- Debris basket of a pool robot: 4 litres, lifted out from above, filtered by 180 micron mesh on its walls. 20,000 a year.
- Datum: middle of its seat. Opening above it: 151 x 204 mm, where the lid on its rim also needs 2 to 4 mm all round; the opening's middle 82 mm is 213 wide, for the handle's legs. Rim height 172.
- Inlet collar, 30 x 161, centred 2 mm toward the nose, rises 26 mm above the seat. A seal with a 47 x 170 collar goes round it, held by 4 mm studs at 29.5 mm before and behind the collar's centre, y = ±20 and ±60.
- Flap over the inlet: studs 21 mm toward the nose, same y.
- The lid's two sprung arms, front and rear, have eyes 12 mm wide that catch 18 mm below the rim.
- Carrying handle: legs 202.4 mm apart inside, 5 mm pins with 3.6 mm flats, 8.5 mm above the rim; load 45 N.
- Clogged, the pump pushes the walls outward with 5 kPa.

Four litres must pass a 151 x 204 opening, so the basket fills it: 131 x 186 mm at the foot, widening by 2° a side to 143 x 198 at the rim. Less the inlet's throat, that holds 4.0 L to the brim, of which the flap needs some to lift. The taper also guides it in and lets debris slide out.

Polypropylene shrugs off chlorine and welds to mesh. Walls are 2.2 mm. Each has two rows of windows, about 570 cm² in all, with bars 4.5 mm wide between them to hold the mesh against the pressure. Alone, the upright bars are too weak for that: each is 120 mm long and carries a strip up to 42 mm wide, so 5 kPa bends it with about 70 MPa even if its ends are held fast, and polypropylene yields at about 30. So each has a rib 4 mm wide down its outside. An even depth of 4 mm would still reach 30 MPa if the bar bends freely all the way from the floor to the rim, which the lid holds. The ribs therefore have plumb faces, which makes them 5.5 mm deep at mid-height; the worst place is then two thirds of the way up, where 660 N mm on 29 mm³ gives 23 MPa. Over the ribs the basket measures 148 x 203 mm, which still passes the opening. They are cut back at the foot, where the room is narrower, and end below the lid's arms.

The throat stands over the collar and leaves room for the seal, so dirty water can't go round the basket.

Barbs outside the front and rear walls catch the lid's arms, so no hole is needed there. Two ears, 22 mm wide, have keyholes open toward the nose: the handle's flats slip in at one angle only. Slides form windows, ribs, ears and barbs.

CAD program (FreeCAD, mm):

```python
"""Basket."""

import FreeCAD as App
import Part
from FreeCAD import Vector
from math import cos, radians, sin, tan

DRAFT = 1
SIDES = (-1, 1)  # left, right
INLET_X, INLET_LONG, INLET_WIDE, INLET_Z = 238, 25, 156, 48
PLUG_HOLE = 4
BASKET_X, BASKET_Z, BASKET_H, BASKET_LONG, BASKET_WIDE, BASKET_DRAFT, BASKET_WALL = 240, 22, 172, 131, 186, 2, 2.2
MESH_Z = (14, 134)
CATCH_AT = 18
CATCH_BARB = 0.8
CATCH_EYE_W = 12
LIP_PLAY = 0.2
THROAT_LONG = 47
THROAT_WIDE = INLET_WIDE + 14
SEAL_PLUG_X = 29.5
FLAP_X = 219
FLAP_PLUGS = (-60, -20, 20, 60)
BAIL_UP = 8.5
BAIL_Y = 101.2
BAIL_PIN = 5
BAIL_FLATS = 3.6
BASKET_EAR = 22
RIB_W, RIB_OUT = 4, 8.5  # ribs on the upright bars: width, and how far their faces stand out from the basket's foot


def rectangle(x, y, z, long, wide, radius=0.0):
    """A level rectangle about x, y, with rounded corners if it has a radius."""
    a, b = long / 2 - radius, wide / 2 - radius
    corners = [(x + a, y + b), (x - a, y + b), (x - a, y - b), (x + a, y - b)]
    if not radius:
        return Part.makePolygon([Vector(u, v, z) for u, v in corners + corners[:1]])
    arcs = []
    for i, (u, v) in enumerate(corners):
        angles = [radians(90 * i + step) for step in (0, 45, 90)]
        arcs.append(Part.Arc(*[Vector(u + radius * cos(t), v + radius * sin(t), z) for t in angles]))
    edges = []
    for i, arc in enumerate(arcs):
        following = arcs[(i + 1) % 4]
        edges += [arc.toShape(), Part.LineSegment(arc.EndPoint, following.StartPoint).toShape()]
    return Part.Wire(edges)


def block(x, y, z0, z1, long, wide, radius=0.0, draft=DRAFT):
    """A pad, rib or core, long x wide at z0, that narrows toward z1."""
    inset = abs(z1 - z0) * tan(radians(draft))
    start = rectangle(x, y, z0, long, wide, radius)
    end = rectangle(x, y, z1, long - 2 * inset, wide - 2 * inset, radius - inset if radius else 0)
    return Part.makeLoft([start, end], True, True)


def across(points, half):
    """An outline in x and z, drawn out to both sides."""
    outline = Part.makePolygon([Vector(x, -half, z) for x, z in points + points[:1]])
    return Part.Face(outline).extrude(Vector(0, 2 * half, 0))


def turn_z(angle):
    return App.Placement(Vector(), App.Rotation(Vector(0, 0, 1), angle))


def shift(x, y, z=0):
    return App.Placement(Vector(x, y, z), App.Rotation())


BASKET_LEAN = tan(radians(BASKET_DRAFT))
THROAT_Z = INLET_Z - BASKET_Z
TOP_LONG = BASKET_LONG + 2 * BASKET_H * BASKET_LEAN
CATCH_FACE = TOP_LONG / 2 + LIP_PLAY + CATCH_AT * tan(radians(0.5))  # inside of the cover's arms, where they catch


def basket_body(depth=0.0, top=BASKET_H):
    return block(0, 0, depth, top, BASKET_LONG - 2 * depth, BASKET_WIDE - 2 * depth, 6 - depth, -BASKET_DRAFT)


def basket_throat(grow=0.0):
    return block(INLET_X - BASKET_X, 0, 0, THROAT_Z + grow, THROAT_LONG + 2 * grow, THROAT_WIDE + 2 * grow, 6 + grow, 2)


SEAL_PLUGS = [(s * SEAL_PLUG_X, y) for s in SIDES for y in FLAP_PLUGS]


def basket_walls():
    """For each wall: the plane of its inner face, with x along it, y up it and z into the basket, and its width."""
    walls = []
    lean = App.Rotation(Vector(0, -1, 0), Vector(BASKET_LEAN, 0, 1), Vector(-1, 0, BASKET_LEAN), "ZXY")
    for a, half, wide in ((0, BASKET_LONG / 2, BASKET_WIDE), (90, BASKET_WIDE / 2, BASKET_LONG), (180, BASKET_LONG / 2, BASKET_WIDE), (270, BASKET_WIDE / 2, BASKET_LONG)):
        face = App.Placement(Vector(half - BASKET_WALL, 0, BASKET_WALL), lean)
        walls.append((turn_z(a) * face, wide))
    return walls


def mesh_size(wide):
    return wide - 16, MESH_Z[1] - MESH_Z[0] + 8


def mesh_places():
    return [(place * shift(0, sum(MESH_Z) / 2), wide) for place, wide in basket_walls()]


def lattice(wide, high, columns, rows, z0, z1, bar=4.5):
    w, h = (wide + bar) / columns, (high + bar) / rows
    return [block((i - (columns - 1) / 2) * w, (j - (rows - 1) / 2) * h, z0, z1, w - bar, h - bar, 3, -4) for i in range(columns) for j in range(rows)]


def bar_ribs():
    """Ribs down the outside of the upright bars. Their faces are plumb, to pass the opening, and cut back at the foot."""
    ribs = []
    outward = App.Placement(Vector(), App.Rotation(Vector(0, 1, 0), 90))
    for turn, half, wide, columns in ((0, BASKET_LONG / 2, BASKET_WIDE, 4), (90, BASKET_WIDE / 2, BASKET_LONG, 3)):
        root = [(half + z * BASKET_LEAN - 1, z) for z in (146, 10)]  # inside the wall
        outline = [*root, (half + 3.5, 14), (half + RIB_OUT, 45), (half + RIB_OUT, 142)]
        flanks = block(-78, 0, half - 2, half + RIB_OUT + 1, 150, RIB_W, draft=0.5)
        rib = across(outline, RIB_W).common(flanks.transformed(outward.toMatrix()))
        pitch = (mesh_size(wide)[0] - 8 + 4.5) / columns  # that of the windows
        for back in (0, 180):
            for k in range(1, columns):
                place = turn_z(turn + back) * shift(0, (k - columns / 2) * pitch)
                ribs.append(rib.transformed(place.toMatrix()))
    return ribs


def make_basket():
    catch, tip = BASKET_H - CATCH_AT, CATCH_FACE + CATCH_BARB
    root = BASKET_LONG / 2 + catch * BASKET_LEAN - 0.5
    barb = [(root, catch), (CATCH_FACE, catch), (tip, catch + 0.6), (tip, catch + 1.2), (root, catch + 7)]

    basket = basket_body()
    basket = basket.fuse(block(0, 0, BASKET_H - 6, BASKET_H + BAIL_UP + 7, BASKET_EAR, 2 * BAIL_Y - 1, draft=DRAFT)).removeSplitter()  # ears for the bail
    basket = basket.cut(basket_body(BASKET_WALL, BASKET_H + 20).cut(basket_throat(BASKET_WALL)))
    basket = basket.cut(basket_throat())
    basket = basket.cut(block(INLET_X - BASKET_X, 0, THROAT_Z, THROAT_Z + 4, INLET_LONG - 2, INLET_WIDE - 4, 3, 0))

    holes = [Part.makeCylinder(PLUG_HOLE / 2, 4, Vector(FLAP_X - BASKET_X, y, THROAT_Z)) for y in FLAP_PLUGS]
    holes += [Part.makeCylinder(PLUG_HOLE / 2, BASKET_WALL + 0.1, Vector(INLET_X - BASKET_X + x, y, 0)) for x, y in SEAL_PLUGS]
    basket = basket.cut(holes)

    # keyholes, open toward the nose
    basket = basket.cut(Part.makeCylinder((BAIL_PIN + 0.3) / 2, 2 * BASKET_WIDE, Vector(0, -BASKET_WIDE, BASKET_H + BAIL_UP), Vector(0, 1, 0)))
    basket = basket.cut(Part.makeBox(BASKET_EAR, 2 * BASKET_WIDE, BAIL_FLATS + 0.2, Vector(-BASKET_EAR, -BASKET_WIDE, BASKET_H + BAIL_UP - BAIL_FLATS / 2 - 0.1)))

    for place, wide in mesh_places():
        size = mesh_size(wide)
        windows = lattice(size[0] - 8, size[1] - 8, 4 if wide == BASKET_WIDE else 3, 2, 1, -4)
        basket = basket.cut([window.transformed(place.toMatrix()) for window in windows])

    basket = basket.fuse(bar_ribs())  # they hold the bars against the pump's pressure
    basket = basket.fuse([across(barb, CATCH_EYE_W / 2 - 1).transformed(turn_z(turn).toMatrix()) for turn in (0, 180)])  # barbs for the cover's arms
    return basket.removeSplitter()


result = make_basket()
Part.show(result)
```
